- Sliding catch that holds a centrifuge's lid shut. A button pushes it 3 mm back to release; the closing lid must too.
- Datum: the guide's front stop and the top of its runners; sizes in mm.
- Guide: 7.4 wide, 35 long, two runners 3.8 apart, front stop 5.7 high.
- Lid: a tongue drops in 1.7 to 4.2 ahead, down to 23 up. Its window is 8.2 wide, from 27 to 32 up.
- Housing: a rib 11.5 up; a roof 36.5 up, from 0.2 ahead to 2.2 behind, then room to 5.8.
- Button: its back is 5 ahead, with a 3.2 socket 16.5 up.
- Lock bolt: 4 thick, enters 3 from the side, 14 behind and 6.3 up. It may enter only with the latch fully forward.
- Spring: 4.5 inside, 5.5 outside, 5.7 up, fitted from 23 to 35 behind, 3.1 N.
- Someone may tug the lid up with 50 N.
- Yearly need: 10,000.

One piece has to catch the lid, take the button's push, seat a spring and admit the bolt. Die-cast zinc gives all of that in one shot. Every opening runs crosswise, and the button's peg and the spring's spigot lie in the middle plane, so two mould halves parted there need no slides. The seam runs between the guide's runners.

The nose bites 2.3 mm into the tongue's window, which leaves 0.7 mm of the 3 mm travel to spare. Its 55° top lets the closing tongue push it back.

A head above the nose stops 0.3 mm under the housing's roof, so a tug on the lid can't tip the latch. The 3 mm arm then bends with about 50 N × 4.3 mm / (7 × 3² / 6 mm³) ≈ 20 MPa, far below zinc's yield.

A 3 mm wall stands 0.3 mm in front of the bolt's path. With the latch back, it blocks the bolt; with the bolt in, the latch can move only 0.3 mm plus the bolt's play, and the nose keeps nearly 2 mm of bite. The casting is tumbled and painted.

The model, in CadQuery:

```python
"""Latch, placed as in the centrifuge: the front is toward -y, and the brief's datum lies at y = -78, z = 41."""

import math
import cadquery as cq

TONGUE_Y = -79.7
TONGUE_Z = 64
NOSE_Z = 68.4
BITE = 2.3
RAMP = 55
HEAD_Z = 77.5
BUTTON_Z = 57.5
BUTTON_BACK = -83
STROKE = 3
PLAY = 0.2
LATCH_W, PEG_D, PEG_L = 7, 3, 2.4
GUIDE_Z = 41
GUIDE_FRONT = -78
GUIDE_BACK = -43
KEEL_Z = 52.5
SPRING_L = 12
SPRING_Z = 46.7
LOCK_Y = -64
BOLT_D = 4
BOLT_GAP = 0.3


def tan(degrees):
    return math.tan(math.radians(degrees))


def outline(points):
    """A closed polygon in the YZ plane."""
    return cq.Wire.makePolygon([cq.Vector(0, y, z) for y, z in points], close=True)


def drafted(wire, offset):
    """Loft from the middle plane to both sides, where the wire is offset."""
    side = wire.offset2D(offset, "intersection")[0]
    right, left = (
        cq.Solid.makeLoft([wire, side.translate(cq.Vector(x, 0, 0))])
        for x in (LATCH_W / 2, -LATCH_W / 2)
    )
    return cq.Workplane(obj=right).union(cq.Workplane(obj=left))


low, high, top, tip = GUIDE_Z, KEEL_Z - PLAY, HEAD_Z - 0.3, TONGUE_Y - BITE
tail, seat, arm, step = GUIDE_BACK - STROKE, GUIDE_BACK - SPRING_L, TONGUE_Y + 4, TONGUE_Z - 1
draft = LATCH_W / 2 * tan(1.5)

profile = outline([
    (GUIDE_FRONT, low), (tail, low), (tail, high), (arm + 5.5, high), (arm, step + 2), (arm, top), (arm - 1.8, top),
    (arm - 1.8, NOSE_Z + 0.4 + (arm - 1.8 - tip) * tan(RAMP)), (tip, NOSE_Z + 0.4), (tip, NOSE_Z), (arm - 3, NOSE_Z), (arm - 3, step),
    (BUTTON_BACK, step), (BUTTON_BACK, high - 3), (GUIDE_FRONT, high - 3),
])
corners = [
    min(profile.Vertices(), key=lambda v: (v.Center() - cq.Vector(0, y, z)).Length)
    for y, z in ((arm + 5.5, high), (arm - 3, NOSE_Z), (arm - 3, step), (GUIDE_FRONT, high - 3))
]
latch = drafted(profile.fillet2D(0.5, corners), -draft)

# leaves a strut
hollow = outline([(BUTTON_BACK + 3, high), (arm + 2.5, high), (arm - 1, step - 2.5), (BUTTON_BACK + 3, step - 2.5)])
latch = latch.cut(drafted(hollow.fillet2D(0.8, hollow.Vertices()), draft))

lock = LOCK_Y - BOLT_D / 2 - BOLT_GAP  # the bolt enters behind this wall, and only with the latch right forward
for y0, y1 in ((GUIDE_FRONT + 2.5, lock - 3), (lock, seat - 2.5), (seat, tail + 1)):
    z0, z1 = SPRING_Z - 3.3, SPRING_Z + 3.3
    pocket = outline([(y0, z0), (y1, z0), (y1, z1), (y0, z1)])
    latch = latch.cut(drafted(pocket.fillet2D(0.5, pocket.Vertices()), draft))

peg = (
    cq.Workplane("XZ", origin=(0, BUTTON_BACK, BUTTON_Z))
    .circle(PEG_D / 2)
    .extrude(PEG_L, both=True)
)
spigot = cq.Workplane(
    obj=cq.Solid.makeCone(1.9, 1.6, 5, cq.Vector(0, seat - 1, SPRING_Z), cq.Vector(0, 1, 0))
)

result = latch.union(peg).union(spigot)
```
